A hollow reducer that turns a welding table is driven through this gear, which is fixed to the reducer's input sleeve. The mating pinion has 17 teeth of module 1.25 and 20° pressure angle, and its axis is 64.375 mm away. The sleeve offers a 60 mm spigot, a flange of 86 mm above it, and six M5 threads on a 74 mm circle. The gear runs in the reducer's grease, in a housing bore of 112 mm whose floor may come within 2.5 mm of the gear's underside. Peak torque is 46 N m and speed about 430 rpm, in both directions. Play must stay small, as a robot follows the table. The yearly number is 200.

The centre distance and the pinion settle the teeth: 2 × 64.375 / 1.25 − 17 = 86. The tip diameter is 110 mm, which leaves 1 mm in the housing.

At peak the teeth carry 46 / 0.054 = 850 N. With a face width of 12 mm and a form factor of 2.3 that is about 130 MPa at the root, low for 16MnCr5. I case-harden it to 58 HRC all the same, because wear would open the play. The teeth are hobbed, and thinned by 0.07 mm for backlash.

The bore is ground after hardening to 60 mm H6, so the spigot centres the teeth, with a lead-in on the side that meets the flange. Six screws enter from below. Their heads need 5 mm where there are only 2.5, so they lie in counterbores 5.5 mm deep, with 6.5 mm of steel left under them.

The model, in CadQuery:

```python
"""Centre gear."""

import math
import cadquery as cq

LEAD = 0.8                      # lead-in chamfer
CLEARANCE = {3: 3.4, 4: 4.5, 5: 5.5, 6: 6.6, 8: 9, 10: 11}
COUNTERBORE = {5: (10, 5.5), 8: (14, 9), 10: (18, 11)}          # diameter, depth
MODULE = 1.25
GEAR_TEETH = 86
BACKLASH = 0.07
GEAR_W = 12
GEAR_BORE = 60
GEAR_PCD = 74
GEAR_SCREWS = 6


def polar(radius, angle):
    return radius * math.cos(math.radians(angle)), radius * math.sin(math.radians(angle))


def gear_outline(teeth):
    """Involute teeth of 20 degrees, the first on +X."""
    pitch_r = MODULE * teeth / 2
    base_r, tip_r, root_r = pitch_r * math.cos(math.radians(20)), pitch_r + MODULE, pitch_r - 1.25 * MODULE
    foot_r = max(base_r, pitch_r - 0.85 * MODULE)

    def half_tooth(r):
        def involute(at):
            a = math.acos(min(base_r / at, 1))
            return math.tan(a) - a

        return math.degrees((math.pi * MODULE / 2 - BACKLASH) / (2 * pitch_r) + involute(pitch_r) - involute(r))

    step = 360 / teeth
    outline = cq.Workplane("XY").moveTo(*polar(foot_r, -half_tooth(foot_r)))
    for k in range(teeth):
        at = 360 * k / teeth
        outline = (
            outline
            .threePointArc(polar(pitch_r, at - half_tooth(pitch_r)), polar(tip_r, at - half_tooth(tip_r)))
            .threePointArc(polar(tip_r, at), polar(tip_r, at + half_tooth(tip_r)))
            .threePointArc(polar(pitch_r, at + half_tooth(pitch_r)), polar(foot_r, at + half_tooth(foot_r)))
            .threePointArc(polar(root_r, at + step / 2), polar(foot_r, at + step - half_tooth(foot_r)))
        )
    return outline.close()


part = gear_outline(GEAR_TEETH).extrude(GEAR_W)

# A bore with its lead-in
part = (
    part.faces(">Z").workplane(origin=(0, 0, GEAR_W))
    .hole(GEAR_BORE)
    .faces(">Z").edges(cq.selectors.NearestToPointSelector((0, 0, GEAR_W)))
    .chamfer(LEAD)
)

# Screws from below
part = (
    part.faces("<Z").workplane(origin=(0, 0, 0))
    .polarArray(GEAR_PCD / 2, 0, 360, GEAR_SCREWS)
    .cboreHole(CLEARANCE[5], *COUNTERBORE[5])
)

result = part
```
